- Sliding arm that carries one wheel of a towed mixer and sets its track.
- Datum: the middle of the axle, measured outward.
- It slides in a fixed tube with a 41 mm square bore that ends at 280 mm. An upright M12 bolt at 200 mm holds it.
- Wheel centre: 480 mm on the road, 360 mm for narrow gates. The opposite arm moves in equally and needs its own half of the tube.
- The wheel's spindle has a shank 31.7 mm in diameter and 50 mm long that enters the arm's outer end. Its collar seats on that end, 70 mm inboard of the wheel's centre.
- Load: 4 kN upward at the wheel, from bumps at the wide setting.
- Yearly need: 2,400. Mud and road salt.

A 40 mm square tube with a 4 mm wall slides in the bore and takes the spindle's shank inside with 0.15 mm all round. I saw it 280 mm long. Wide, it keeps 150 mm inside the fixed tube; narrow, it stops 10 mm short of the middle, clear of the opposite arm.

Two 13 mm cross holes, 120 mm apart, give the two tracks. At the wide setting the unused one lies outside the tube, at 320 mm, and is the weak section: 4,000 × 160 / 3,860 = 166 MPa. S355 carries that.

A third cross hole, 25 mm from the outer end, lets the shank be plug welded above and below, besides the seam at the collar. In the narrow setting this hole slides inside the fixed tube, so the plugs are dressed flush. The arm is powder coated after welding.

The model, in FreeCAD:

```python
"""Axle stub. One hole sets the track wide for the road, the other narrow for a doorway.

z runs outward from the stub's inner end, which stands 130 mm from the middle of the axle when wide
and 10 mm when narrow. The y axis is upright on the mixer.
"""

import FreeCAD as App
import Part
from FreeCAD import Vector

CLOSE_12 = 13
WHEEL_Y = 480
STUB_W, STUB_WALL, STUB_L, STUB_END, STUB_TRAVEL, AXLE_BOLT_Y = 40, 4, 280, -70, 120, 200
STUB_Y = WHEEL_Y + STUB_END - STUB_L
STUB_HOLES = [AXLE_BOLT_Y - STUB_Y + y for y in (0, STUB_TRAVEL)]
PLUG_WELD = STUB_L - 25  # above and below, a plug weld to the spindle's shank is filled flush


def cross_holes(d, *heights):
    return [
        Part.makeCylinder(d / 2, 2 * STUB_W, Vector(0, -STUB_W, z), Vector(0, 1, 0))
        for z in heights
    ]


def rounded_bar(w, h, radius, length):
    bar = Part.makeBox(w, h, length, Vector(-w / 2, -h / 2, 0))
    upright = [e for e in bar.Edges if e.BoundBox.ZLength > length / 2]
    return bar.makeFillet(radius, upright)


def box_tube(w, h, wall, length):
    bore = rounded_bar(w - 2 * wall, h - 2 * wall, wall, length)
    return rounded_bar(w, h, 2 * wall, length).cut(bore)


stub = box_tube(STUB_W, STUB_W, STUB_WALL, STUB_L).cut(
    cross_holes(CLOSE_12, *STUB_HOLES, PLUG_WELD)
)

result = stub
Part.show(result)
```
